A spraying drone carries 40 L of pesticide or liquid fertiliser in this removable vessel, pressed down at up to 1.94 g. Heights are from the ground, y runs aft from the front frame. Two beams leave 290 mm between them at z 403 to 460. On them, rails from y 56 to 330 offer 45° faces rising outward from (x ±150, z 469) to (±169, 488). The battery's bay begins at y 382. Spring catches at y 345 reach in to x ±181.5 at z 504. A filler collar, 61.6 × 125.6 mm with 25 mm corners, and a sump with a 35.6 mm spigot are welded in; the pump lies in front. Crews fill it from the side, and 2,000 are needed each year.

HDPE resists the liquids and welds to collar and sump. Rotational moulding gives a closed hollow body from a simple mould, which suits 2,000 a year. It wants an even wall, here 3 mm, and generous edges, here mostly 18 mm in radius.

Below the rails the body is 284 mm wide, so it drops between the beams with 3 mm each side. Above them, 45° shoulders widen it to about 356 mm and rest on the rails. At 1.94 g, 40 kg presses with 760 N, under 0.1 MPa on those faces. It holds 48 L to the brim, which leaves room for slosh.

Lugs before and behind each rail stop it sliding, and the rear pair reach out under the catches. The neck leans 13° toward the crew. The mould parts at the shoulder; the mouth is routed and the 36 mm sump hole drilled afterwards, near the front.

CAD program (CadQuery, mm):

```python
"""Tank. Heights are from the ground; y = 0 lies 183 mm aft of the front frame, so add 183 to get the brief's y."""

import math
import cadquery as cq

DRAFT = 1  # degrees, on mouldings
BEAM_W = 31.75
BEAM_X = 161
RAIL_Y = (-127, 147)
CATCH_SET = 9.6
TANK = [(68, 84, -164, 60), (130, 138, -170, 189), (461, 142, -173, 193), (497, 178, -174, 194), (540, 176, -172, 192), (566, 164, -150, 182)]
TANK_WALL, TANK_EDGE, TANK_FIELD = 3, 18, 54
NECK_AT, NECK, NECK_TILT = (-113, 5, 590), (98, 162), 13
MOUTH, MOUTH_R = (62, 126), 25
SUMP_Y = -80
SUMP_HOLE = 36
TANK_PARTING, TANK_LUG_L, TANK_LUG_Z, TANK_LUG_X = 503, 24, 464, (168, BEAM_X + BEAM_W / 2 + CATCH_SET)  # lugs before and behind each rail; the rear ones are the catches' ledges too


def tan(degrees):
    return math.tan(math.radians(degrees))


def rect(x0, x1, y0, y1):
    return [(x0, y0), (x1, y0), (x1, y1), (x0, y1)]


def centred(w, h, x=0, y=0):
    return rect(x - w / 2, x + w / 2, y - h / 2, y + h / 2)


def inset(points, by):
    """An anticlockwise outline with its sides moved inward."""
    sides = []
    for (x0, y0), (x1, y1) in zip(points, points[1:] + points[:1]):
        length = math.hypot(x1 - x0, y1 - y0)
        a, b = (y0 - y1) / length, (x1 - x0) / length
        sides.append((a, b, a * x0 + b * y0 + by))
    return [((c * e - f * b) / (a * e - d * b), (a * f - d * c) / (a * e - d * b)) for (a, b, c), (d, e, f) in zip(sides[-1:] + sides[:-1], sides)]


def outline(points, r, z):
    """A wire at height z with rounded corners."""
    wire = cq.Wire.makePolygon([cq.Vector(x, y, z) for x, y in points], close=True)
    return wire.fillet2D(r, wire.Vertices()) if r else wire


def stack(levels):
    """A body through outlines (points, corner radius, height), with straight sides between them."""
    return cq.Solid.makeLoft([outline(*level) for level in levels], True)


def taper(points, z0, z1, r=0, draft=DRAFT):
    """A block that narrows from z0 toward z1."""
    return cq.Workplane(obj=stack([(points, r, z0), (inset(points, abs(z1 - z0) * tan(draft)), r, z1)]))


def join(body, boss, r):
    """The body with a boss added, and the seam between them filleted."""
    parts = (boss.val(), body.val())

    def on_seam(edge):
        middle = cq.Vertex.makeVertex(*edge.positionAt(0.5).toTuple())
        return all(middle.distance(part) < 1e-3 for part in parts)

    return body.union(boss).edges().filter(on_seam).fillet(r)


NECK_TOP = cq.Plane(
    origin=NECK_AT,
    xDir=(math.cos(math.radians(NECK_TILT)), 0, math.sin(math.radians(NECK_TILT))),
    normal=(-math.sin(math.radians(NECK_TILT)), 0, math.cos(math.radians(NECK_TILT))),
)
MOUTH_AT, MOUTH_DROP = NECK_TOP.toWorldCoords((0, 0, -TANK_WALL / 2)), MOUTH[0] / 2 * tan(NECK_TILT) + TANK_WALL


def tank_lug(plan, by):
    return taper(inset(plan, by), TANK_PARTING - by, TANK_LUG_Z + by).edges().fillet(TANK_WALL - by / 3)


def tank_body(by=0):
    """The tank's outside, or with by the room that far inside it: a sharp core, grown round by the radius of its edges."""
    flank, front, back = (inset([(-1000, TANK[0][0]), *[(sign * row[k], row[0]) for row in TANK], (-1000, TANK[-1][0])], TANK_EDGE)[1:-1] for k, sign in ((1, 1), (2, -1), (3, 1)))

    above_neck = cq.Workplane(NECK_TOP).workplane(offset=-by).rect(2 * NECK[0], 2 * NECK[1]).extrude(50)
    neck = (
        taper(inset(centred(*NECK, *NECK_AT[:2]), by), TANK[-1][0] - 20, NECK_AT[2] + 20, 36 - by, 3)
        .cut(above_neck)
        .faces(">Z")
        .edges()
        .fillet(7 - by)
    )

    core = stack([(rect(-x, x, -y0, y1), 0, z) for (x, z), (y0, _), (y1, _) in zip(flank, front, back)])
    grown = cq.Solid.makeSolid(core.shell([], TANK_EDGE - by, kind="arc").outerShell())
    field = rect(-TANK_FIELD, TANK_FIELD, TANK[-1][2] - 30, TANK[-1][3] + 30)
    channel = taper(inset(field, -by / 3), TANK[-1][0] + 0.5 - by, TANK[-1][0] - 1.5 - by, draft=55)  # a shallow channel along the top
    body = join(cq.Workplane(obj=grown).cut(channel), neck, 4 + by)

    for side in (1, -1):
        for rail_end, onward, tip in zip(RAIL_Y, (-1, 1), TANK_LUG_X):
            plan = rect(*sorted((side * 120, side * tip)), *sorted(rail_end + onward * run for run in (0.8, TANK_LUG_L)))
            body = join(body, tank_lug(plan, by), 1 + by)
    return body


mouth = cq.Workplane("XY", origin=MOUTH_AT).box(*MOUTH, 2 * MOUTH_DROP).edges("|Z").fillet(MOUTH_R)
sump = cq.Workplane("XY", origin=(0, SUMP_Y, TANK[0][0] - 1)).circle(SUMP_HOLE / 2).extrude(2 * TANK_WALL + 1)

result = tank_body().cut(tank_body(TANK_WALL)).cut(mouth).cut(sump)
```
